Fitters open the cable box on the side of a robot's turret to reach its clips and earth wires, and this part closes it again against dust and oil mist, on a 1 mm rubber gasket. In (y, z) from the turret's axis and underside, the opening has its corners at (100, 48), (100, 122), (−40, 122), (−73, 103), (−73, 82) and (−36, 48), M5 threads lie round it at (110, 38), (110, 132), (−42, 132), (−84, 107), (−84, 78) and (−41, 38), and the flat seat spans y −96 to 120 and z 29 to 142, its corners cut like the opening's. An earth wire with a lug for an M5 screw must be bonded to the inside at (71, 112); 300 a year.

A flat plate is enough, since the seat is flat and there is only a gasket to press. It is laser cut from S235 and powder coated, with the earth contact left bare.

The outline follows the opening about 18 to 21 mm outside it, so the gasket has a land of 18 mm or more and the edge stays on the seat, except along the upper slope, where it stands up to 0.7 mm over and does no harm. Six 5.5 mm holes meet the M5 threads.

The longest gap between screws is 152 mm. Sheet of 3.04 mm keeps the gasket pressed there; at half the thickness it would have an eighth of the bending stiffness. The same thickness gives nearly four turns of M5 thread at (71, 112), so the earth screw holds in the plate itself, and a nut inside can clamp the lug.

The model, in OpenSCAD:

```openscad
// Box cover. x and y are the turret's y and z; the outer face lies on z = 0, and the inner one, toward the gasket, looks up.

$fn = 96;

CLEAR_5 = 5.5;
BOX_COVER = [[118, 30], [118, 141], [-46, 141], [-94, 113], [-94, 73], [-45, 30]];
BOX_HOLES = [[110, 38], [110, 132], [-42, 132], [-84, 107], [-84, 78], [-41, 38]];
COVER_EARTH_AT = [71, 112];  // the bright screw on the box cover
COVER_EARTH_D = 5;
CORNER_R = 3;
SHEET_T = 3.04;
eps = 0.1;

module outline(points, radius) {
    offset(r = radius) offset(delta = -radius) polygon(points);
}

module holes(d, points) {
    for (at = points)
        translate([at[0], at[1], -eps])
            cylinder(d = d, h = SHEET_T + 2 * eps);
}

difference() {
    linear_extrude(SHEET_T) outline(BOX_COVER, CORNER_R);
    holes(CLEAR_5, BOX_HOLES);
    holes(COVER_EARTH_D, [COVER_EARTH_AT]);
}
```
